Two bearings end flush with the face of one round boss in a robot's wrist: a small one inside the boss and a large one round it. One part must keep both from moving outward.

- Boss: 40 mm in diameter, with three M3 threads on a 32 mm circle.
- Inner bearing: its outer ring measures 16 to 24 mm across and stands still. A 15 mm ring turns with the shaft at its centre.
- Outer bearing: its inner ring measures 40 to 47 mm and stands still. Everything beyond 47 mm turns.
- A housing turns round the part with a 48 mm bore, and a gear turns 9 mm above the boss.
- Thrust from the shaft's bevel gear: 160 N outward at peak.
- Runs in grease. 40 needed a year.

Both rings end in one plane, so a flat washer can hold them. I cut it by laser from 2 mm S235. It needs no machining, and in grease no coating.

The outside is 45 mm. It covers 2.5 mm of the large bearing's inner ring and stays inside the 47 mm where things begin to turn. It also clears the housing's 48 mm bore by 1.5 mm all round. The 21 mm bore covers 1.5 mm of the small bearing's outer ring and stands 3 mm clear of the turning 15 mm ring.

Three 3.4 mm holes on the 32 mm circle leave 3.8 mm of metal to the bore and 4.8 mm to the rim. Each screw takes about 53 N of the 160 N thrust. With M3 heads the stack is 5 mm high, 4 mm under the gear.

CAD program (build123d, mm):

```python
"""Bearing retainer. It lies on the boss's face at z = 0: it takes the shaft's thrust from the small bearing, and holds the large bearing on."""

import math
from build123d import *

RETAINER, RETAINER_CIRCLE = (21, 45, 2), 32
THREAD = {3: (0.5, 3.4, 6.5), 4: (0.7, 4.5, 8), 5: (0.8, 5.5, 10), 6: (1, 6.6, 11), 8: (1.25, 9, 15), 10: (1.5, 11, 18), 12: (1.75, 13.5, 20), 16: (2, 17.5, 26), 20: (2.5, 22, 33)}
LOW = (Align.CENTER, Align.CENTER, Align.MIN)
CUT = Mode.SUBTRACT


def polar(r, angle):
    return r * math.cos(math.radians(angle)), r * math.sin(math.radians(angle))


def circle(d, count, start=0.0):
    return [Pos(*polar(d / 2, start + 360 * k / count)) for k in range(count)]


def on(place, pattern):
    return [place * p for p in pattern]


def rod(d, z0, z1, place=Pos()):
    return place * Solid.make_cylinder(d / 2, abs(z1 - z0), Plane((0, 0, min(z0, z1))))


def drill(places, d, depth, over=0):
    add([rod(d, over, -depth, p) for p in places], mode=CUT)


bore, outside, thickness = RETAINER
with BuildPart() as retainer:
    Cylinder(outside / 2, thickness, align=LOW)
    drill([Pos(0, 0, thickness)], bore, thickness)
    drill(on(Pos(0, 0, thickness), circle(RETAINER_CIRCLE, 3)), THREAD[3][1], thickness)

result = retainer.part
```
